An evaporator's source pot is unbolted and lowered 180 mm for refilling, then sealed again to the chamber above. This part is the pot's half of that joint. Five a year are needed.

- Pot wall: a tube of 416 mm outside diameter and 4.76 mm wall, which joins it from below.
- Gasket: flat copper ring, 418 to 438 mm across and 2 mm thick, new at each closing.
- Chamber's flange: 510 mm across and 35 mm thick, with a knife edge of 430 mm and 20 clearance holes for M12 × 55 bolts on a 474 mm circle.
- Two guide rods of 15.93 mm hang from the chamber's flange on the same circle, at 81° and 207° from a bolt. The pot slides on them and must not turn.
- Port flanges on the pot begin 40 mm below the sealing face.
- The joint is baked at 150 °C, holds ultra-high vacuum and must be testable with helium.

Copper squeezed between two knife edges withstands the bake and seals ultra-high vacuum. The ring is turned from 304L with its edge at 430 mm, the tip 0.65 mm under the face. When the faces meet, each edge bites (2 − 1.3) / 2 = 0.35 mm into the gasket.

Twenty M12 bolts give 20 × 84.3 / 1,351 = 1.25 mm² of bolt for each millimetre of edge, close to a standard CF200's 1.29. Their threads are cut in this flange: at 35 mm thick it leaves 5 mm above the port flanges, and an M12 nut needs 10.8 mm. The bolts reach 20 mm in.

The tube enters a 416.4 mm socket and stops 15 mm short of the face. The flange's bore equals the tube's, 406.48 mm, so the weld can be made inside and leaves no crevice toward the vacuum.

Two 16 mm guide bores lie midway between bolts. They are bored after welding, which would shift them. Two shallow grooves across the face lead helium to the gasket.

The model, in CadQuery:

```python
"""DN416 tapped flange. The pot's: it slides on the guide rods.

Drawn upside down: the sealing face lies on z = 0 and looks to -z. On the pot the ring
is turned over about y, so the guide bores' x is reversed here; GUIDE_ANGLES count
anticlockwise as seen from above the pot.
"""

from math import cos, radians, sin, tan
import cadquery as cq

OD, THICK = 510, 35
BOLTS, BOLT, CIRCLE, START = 20, 12, 474, 0
RECESS, KNIFE = 438, 430
TUBE, WALL = 416, 4.76
LAND, SOCKET = 15, 416.4
KNIFE_TIP = 0.65
KNIFE_FLOOR = 1.2
KNIFE_ANGLE = 20
KNIFE_BACK = 0.3
KNIFE_ROOT = 0.4  # the cutter's radius at the foot of the recess's wall
LEAK_W, LEAK_DEPTH = 1.6, 0.6  # two grooves lead helium to the gasket in a leak test
GUIDE_D = 16
GUIDE_ANGLES = (81, 207)


def polar(r, angle):
    return r * cos(radians(angle)), r * sin(radians(angle))


hole = TUBE - 2 * WALL
foot = KNIFE_TIP + (RECESS - KNIFE) / 2 * tan(radians(KNIFE_ANGLE))

# (diameter, z) corners: the sealing face from the bore out to the rim, then the back
profile = [
    (hole, KNIFE_FLOOR),
    (KNIFE - 2 * KNIFE_BACK, KNIFE_FLOOR),
    (KNIFE, KNIFE_TIP),
    (RECESS, foot),
    (RECESS, 0),
    (OD - 1, 0),
    (OD, 0.5),
    (OD, THICK - 0.5),
    (OD - 1, THICK),
    (SOCKET, THICK),
    (SOCKET, LAND),
    (hole, LAND),
]

ring = (
    cq.Workplane("XZ")
    .polyline([(d / 2, z) for d, z in profile])
    .close()
    .revolve(360, (0, 0, 0), (0, 1, 0))
    .edges(cq.selectors.NearestToPointSelector((0, 0, foot)))
    .fillet(KNIFE_ROOT)
)

bolt_holes = (
    cq.Workplane("XY")
    .polarArray(CIRCLE / 2, START, 360, BOLTS)
    .circle(BOLT / 2)
    .extrude(THICK)
)

leak_angle = (START + 180 / BOLTS) % (360 / BOLTS)
leak_grooves = (
    cq.Workplane("XY")
    .polarArray((OD + RECESS) / 4, leak_angle, 360, 2)
    .rect((OD - RECESS) / 2 + 1, LEAK_W)
    .extrude(LEAK_DEPTH)
)

GUIDES = [polar(CIRCLE / 2, angle) for angle in GUIDE_ANGLES]
guide_holes = (
    cq.Workplane("XY")
    .pushPoints([(-x, y) for x, y in GUIDES])
    .circle(GUIDE_D / 2)
    .extrude(THICK)
)

result = ring.cut(bolt_holes).cut(leak_grooves).cut(guide_holes)
```
